A loose key winds a tin robot through its right side. Measured outward from the robot's middle plane, the arbor's 2.8 mm square, rounded to 3.4 mm across its corners, runs from a shoulder at 9.8 mm to its end at 20.5 mm, the torso's wall with a 7 mm round hole about the arbor lies at 19.9 mm, and a swinging arm reaches out to 28.5 mm beside it, so fingers and grip must stay beyond that. Winding takes up to 39 N mm, users will go on with 10 N at each side of the grip, and 50,000 cheap keys are needed a year.

From the shoulder to the arm's outside is 18.7 mm, so the stem is 26 mm long and the grip turns clear of the arm. The bow is 29.8 mm wide, with lobes centred 8.6 mm from the axis: winding then takes 39 / 17.2 = 2.3 N at each.

The whole key is one stamping of 1.2 mm steel. Its stem is folded to a square tube with a socket of 2.9 mm, 5.3 mm across outside. The folds round three corners and the seam leaves the fourth open, so the tube passes the 7 mm hole.

Folding from one side needs only one relief, which leaves a neck 3.4 mm wide between bow and stem. That is the weak section. Hard turning gives 10 × 17.2 = 172 N mm and about 172 / 1.29 = 133 MPa of shear there, close to where this steel begins to yield. The first wall widens toward the bow to keep that neck as broad as it can be.

CAD program (CadQuery, mm):

```python
"""Key, from the middle of its bow: x runs along the stem toward the robot, and the stem's end at x = 37.5 meets the arbor's shoulder.
The bow lies from z = 0 to 1.2, and the arbor's axis at y = 0, z = 2.65."""

from math import atan2, cos, degrees, radians, sin
import cadquery as cq

RUN = 0.1  # play of the socket on the arbor's square
SQUARE = 2.8
KEY_T, KEY_L, KEY_STEM_L, KEY_SEAM = 1.2, 37.5, 26, 0.1
KEY_LAP, KEY_LAP_L = 0.2, 12  # the stem's first wall laps its last by so much where it enters the keyhole, and widens from there into the bow
KEY_LOBE_Y, KEY_LOBE_R, KEY_HOLE_D, KEY_WAIST, KEY_FLANK = 8.6, 6.3, 6.3, 3.9, 12
SOCKET = SQUARE + RUN
KEY_STEM = SOCKET + 2 * KEY_T


def polar(r, angle):
    return cq.Vector(r * cos(radians(angle)), r * sin(radians(angle)))


# One stamping: its stem is folded to a square tube from one side, so that only one relief narrows the neck,
# with a flat and not a corner in line with the bow
t, neck, lobe = KEY_T, KEY_L - KEY_STEM_L, cq.Vector(0, KEY_LOBE_Y)
hollow = (KEY_WAIST**2 + KEY_LOBE_Y**2 - KEY_LOBE_R**2) / (2 * (KEY_LOBE_R - KEY_WAIST))
waist = cq.Vector(-KEY_WAIST - hollow, 0)  # centre of the hollow between the lobes
bend = degrees(atan2(KEY_LOBE_Y, KEY_WAIST + hollow))
back = waist + polar(hollow, bend)
front, shoulder = lobe + polar(KEY_LOBE_R, KEY_FLANK), cq.Vector(neck - t, KEY_STEM / 2)
wall, lap = (KEY_STEM - t) / 2, SOCKET / 2 + KEY_LAP

bow = (
    cq.Workplane("XY")
    .moveTo(-KEY_WAIST, 0)
    .threePointArc(waist + polar(hollow, bend / 2), back)
    .threePointArc(lobe + cq.Vector(0, KEY_LOBE_R), front)
    .tangentArcPoint(shoulder, relative=False)
    .lineTo(shoulder.x, 0)
    .close()
    .moveTo(0, KEY_LOBE_Y)
    .circle(KEY_HOLE_D / 2)
    .extrude(t)
    .mirror("XZ", union=True)
)

# The stem's first wall
first = (
    cq.Workplane("XY")
    .polyline(
        [
            (shoulder.x, wall - t),
            (KEY_L, wall - t),
            (KEY_L, -lap),
            (KEY_L - KEY_LAP_L, -lap),
            (shoulder.x, -shoulder.y),
        ]
    )
    .close()
    .extrude(t)
)

# The folded tube, from the middle of its first wall round to the seam and back along the socket
outer, inner = KEY_STEM / 2, SOCKET / 2
r_out, r_in = 1.5 * t, t / 2
tube = (
    cq.Workplane("YZ", origin=(neck, 0, 0))
    .moveTo(0, 0)
    .lineTo(outer - r_out, 0)
    .tangentArcPoint((r_out, r_out))
    .lineTo(outer, KEY_STEM - r_out)
    .tangentArcPoint((-r_out, r_out))
    .lineTo(r_out - outer, KEY_STEM)
    .tangentArcPoint((-r_out, -r_out))
    .lineTo(-outer, t + KEY_SEAM)
    .lineTo(-inner, t + KEY_SEAM)
    .lineTo(-inner, KEY_STEM - t - r_in)
    .tangentArcPoint((r_in, r_in))
    .lineTo(inner - r_in, KEY_STEM - t)
    .tangentArcPoint((r_in, -r_in))
    .lineTo(inner, t + r_in)
    .tangentArcPoint((-r_in, -r_in))
    .lineTo(0, t)
    .close()
    .extrude(KEY_STEM_L)
)

result = bow.union(first).union(tube)
```
